A drone weighs its granule hopper in flight. At the left front, as seen from ahead of the nose, the hopper rests on a load cell through this part, which must also locate it and hold it down. Datum: the middle of the cell's top face, in mm.

- Cell: two M5 threads, 5.5 to the left and right of the datum.
- Hopper's underside: 5 above the datum. A sideways groove in it is 24.6 wide at its mouth and 14.6 wide 5 mm up, centred on the datum. It ends 17 inboard of the datum.
- Hopper's side wall: 10 outboard.
- A bought spring plunger, M10 × 1 with a 7 mm thread, points inboard into a pocket in that wall, 57 behind the datum and 27 above it.
- Nothing may touch the frame, 13 below the datum, or the reading is false.
- Load: 270 N down in a 3 g landing.
- The hopper is lifted off by hand, in dirt.
- 20,000 a year.

At this corner, every force between hopper and frame has to pass the cell, so seat, locator and plunger holder are one piece. Its stepped shape suits a pressure die casting in A380; only the plunger's hole and its outer face are machined.

The seat is a 5 mm plate. On it stands a ridge 24 mm wide and 5 mm high with 45° flanks: a hopper set down a little off slides into place, with 0.3 mm of play. The two M5 heads sit on 4.5 mm of metal and end 0.5 mm under the ridge's crest, so they don't touch the hopper.

An upright cheek, 4.5 mm thick, stands 1 mm outside the hopper's wall and stops it sideways. It runs rearward to a boss 20 mm wide for the plunger, tapped M10 × 1 through 7 mm. Cheek and boss begin level with the cell's top, so the gap to the frame stays free.

The model, in CadQuery:

```python
"""Left hopper saddle, in the drone's coordinates: x inboard, y rearward, z up. The brief's datum is at (-180, -222, 483)."""

import math
import cadquery as cq

DRAFT = 1.5
PIN_DRAFT = 0.6
CLEAR = {3: 3.4, 3.5: 3.9, 4: 4.5, 5: 5.5, 6: 6.6}  # ISO 273 medium
ARM_Z = 450
RAIL_X = 180
RAIL = 40
RAIL_TOP = ARM_Z + RAIL / 2
CELL_H = 18
CELL_Y = -222
CELL_TOP = 13
SADDLE_X, SADDLE_SCREWS, SADDLE_SEAT = (163, 191, 198), [(5.5, CELL_Y), (-5.5, CELL_Y)], 4.5  # inner edge, cheek and outer face
RIDGE_HALF, RIDGE_H = 12, 5  # on each saddle, in a groove of the hopper
PLUNGER_AT = (-165, 510)
PLUNGER_D = 10
SEAT_Z = RAIL_TOP + CELL_H


def lean(depth, angle):
    """How far a face at this angle moves over this depth."""
    return abs(depth) * math.tan(math.radians(angle))


def drafted(x0, x1, y0, y1, radius, z0, z1, draft=DRAFT):
    """A block with rounded corners that narrows from z0 to z1."""
    inset = lean(z1 - z0, draft)
    foot = cq.Sketch().rect(x1 - x0, y1 - y0).vertices().fillet(radius)
    top = cq.Sketch().rect(x1 - x0 - 2 * inset, y1 - y0 - 2 * inset).vertices().fillet(radius - inset)
    return (
        cq.Workplane("XY", origin=((x0 + x1) / 2, (y0 + y1) / 2, z0))
        .placeSketch(foot, top.moved(cq.Location(cq.Vector(0, 0, z1 - z0))))
        .loft()
    )


def screw_hole(d, z0, z1, at):
    """A round hole, d across at z0, widening by its draft toward z1."""
    return cq.Workplane(obj=cq.Solid.makeCone(d / 2, d / 2 + lean(z1 - z0, DRAFT), z1 - z0, cq.Vector(*at, z0)))


SADDLE_Z = RAIL_TOP + CELL_TOP


def saddle_casting(side):
    """Screwed to a side cell's live end. Its ridge and cheek locate the hopper and its plunger holds it down, so nothing bypasses the cell."""
    (inner, cheek, outer), (y, z) = SADDLE_X, PLUNGER_AT
    screws = [(side * RAIL_X + x, screw_y) for x, screw_y in SADDLE_SCREWS]

    def block(x0, x1, *rest):
        return drafted(*sorted((side * x0, side * x1)), *rest)

    ridge_foot, ridge_top, ridge_back = inner + 1, inner + 1 + RIDGE_H / 2, cheek + 2
    ridge = (
        cq.Workplane("XY", origin=(0, 0, SEAT_Z))
        .moveTo(side * (ridge_foot + ridge_back) / 2, CELL_Y)
        .rect(ridge_back - ridge_foot, 2 * RIDGE_HALF)
        .workplane(offset=RIDGE_H)
        .moveTo(side * (ridge_top + ridge_back) / 2, CELL_Y)
        .rect(ridge_back - ridge_top, 2 * (RIDGE_HALF - RIDGE_H))
        .loft()
    )

    casting = (
        block(inner, cheek + 3, CELL_Y - 18, CELL_Y + 18, 2, SADDLE_Z, SEAT_Z)
        .union(ridge)
        .union(block(cheek, cheek + 4.5, CELL_Y - 19, y, 1.5, SADDLE_Z, SEAT_Z + 16, 1))
        .union(block(cheek - 0.1, outer + 1, y - 10, y + 10, 1.5, SADDLE_Z, z + 10, PIN_DRAFT))
    )
    for at in screws:
        casting = casting.cut(screw_hole(9.5, SADDLE_Z + SADDLE_SEAT, z, at))
        casting = casting.cut(screw_hole(CLEAR[5], SADDLE_Z, SEAT_Z, at))
    return casting


side = -1

result = saddle_casting(side)
for d, x in ((PLUNGER_D, SADDLE_X[1] - 1), (15, SADDLE_X[2])):
    result = result.cut(
        cq.Workplane("YZ", origin=(side * x, *PLUNGER_AT)).circle(d / 2).extrude(side * (SADDLE_X[2] + 2 - x))
    )
```
